In a prosthetic finger a motor-driven worm walks round this wheel, which is held on a pin by friction alone. When the finger is knocked, the wheel must slip on the pin before anything breaks.

- Worm: hardened steel, single start, right-handed, module 0.5, pitch diameter 6 mm, pressure angle 20 degrees. Its thread is 0.17 mm thinner than standard. It lies 8 mm from the pin's axis and square to it.
- Ratio 20:1.
- Pin: hardened steel, with a greased 1:12 taper that is 4.96 mm across at the wheel's large end and 3.7 mm long. Springs draw it in with up to 400 N.
- It turns in a slot 4.3 mm wide.
- Slip torque: 2.0 N m in most places, 2.7 at worst.
- The shop has no gear-hobbing machine.
- 1,200 a year.

Twenty teeth of module 0.5 give a 10 mm pitch circle and 11 mm outside. I make the wheel 4 mm wide, for the slot. Hard-drawn phosphor bronze runs on a steel worm and wears before it does.

The blank is turned with its tapered bore, 0.015 mm tight on the pin so that the taper seats. At 400 N the taper presses with about 170 MPa, which puts some 320 MPa of hoop stress in the 1.9 mm of metal under the teeth.

Without a hob, the gaps are milled one by one on a dividing head, leaning by the worm's 4.8 degree lead angle. The disc cutter leaves a throat of 5.25 mm radius at the pitch circle. That is wider than the worm, so contact stays near the middle of the width. The steel thread can spare 0.17 mm and the bronze needs it, so the teeth are thicker by that much, less 0.04 for backlash. At 2.7 N m their roots are still the weakest spot, and need a test.

The part in CadQuery (millimetres):

```python
"""Worm wheel. Its gaps are throated, so that the teeth curve round the worm, and bear on it near the middle of their width."""

import math
import cadquery as cq

PLAY = 0.04  # running fits, taken off the shaft
MODULE, TEETH, PRESSURE, ROOT_FILLET = 0.5, 20, 20, 0.12  # hard-drawn bronze, yield 500 MPa: a root bears 220 in a grip, and 330 (thumb 450) when the clutch slips
WORM_D, WHEEL_W, BACKLASH = 6, 4, 0.02
THICKER, THROAT_R = 0.15, 5.25  # the bronze tooth gains what the steel thread gives up; the gaps curve round the worm with this radius at the pitch circle
LEAD = math.pi * MODULE
LEAD_ANGLE = math.degrees(math.atan(MODULE / WORM_D))  # under 5 degrees: the worm locks itself
PIVOT_D = 5  # the pin's journal
TAPER = 1 / 12
TAPER_TIGHT = 0.015


def cosd(angle):
    return math.cos(math.radians(angle))


WHEEL_R, WHEEL_TIP, WHEEL_ROOT = (MODULE * (TEETH / 2 + k) for k in (0, 1, -1.25))
GAP_ANGLES = [(k + 0.5) * 360 / TEETH for k in range(TEETH)]
PIN_R = (PIVOT_D - PLAY) / 2


def taper_r(z):
    return PIN_R - TAPER * (z + WHEEL_W / 2) / 2


WHEEL_BORE = [(taper_r(z) - TAPER_TIGHT / 2, z) for z in (-WHEEL_W / 2, WHEEL_W / 2)]


def flank(r, side=1):
    """A point of the involute: along the middle of a gap, and beside it."""
    involute = lambda r: math.tan(t := math.acos(min(WHEEL_R * cosd(PRESSURE) / r, 1))) - t
    angle = (LEAD / 2 - THICKER + BACKLASH) / (2 * WHEEL_R) - involute(WHEEL_R) + involute(r)
    return r * math.cos(angle), side * r * math.sin(angle)


def gap_outline():
    """A gap between two teeth, from its floor to beyond the rim."""
    base = WHEEL_R * cosd(PRESSURE)
    rim = WHEEL_TIP + 0.05
    wire = (
        cq.Workplane("XY")
        .moveTo(*flank(WHEEL_ROOT))
        .lineTo(*flank(base))
        .threePointArc(flank(WHEEL_R), flank(rim))
        .lineTo(*flank(rim, -1))
        .threePointArc(flank(WHEEL_R, -1), flank(base, -1))
        .lineTo(*flank(WHEEL_ROOT, -1))
        .close()
        .val()
    )
    return cq.Sketch().face(wire).vertices("<X").fillet(ROOT_FILLET).reset()


# The gaps are milled on the dividing head, with a wider throat than a worm hob leaves
gap = (
    cq.Workplane("XY")
    .placeSketch(gap_outline())
    .revolve(360, (WHEEL_R + THROAT_R, 0, 0), (WHEEL_R + THROAT_R, 1, 0))
    .rotate((0, 0, 0), (1, 0, 0), -LEAD_ANGLE)
)
wheel = (
    cq.Workplane("XZ")
    .polyline([*WHEEL_BORE, (WHEEL_TIP, WHEEL_W / 2), (WHEEL_TIP, -WHEEL_W / 2)])
    .close()
    .revolve(360, (0, 0, 0), (0, 1, 0))
)
for angle in GAP_ANGLES:
    wheel = wheel.cut(gap.rotate((0, 0, 0), (0, 0, 1), angle))

result = wheel
```
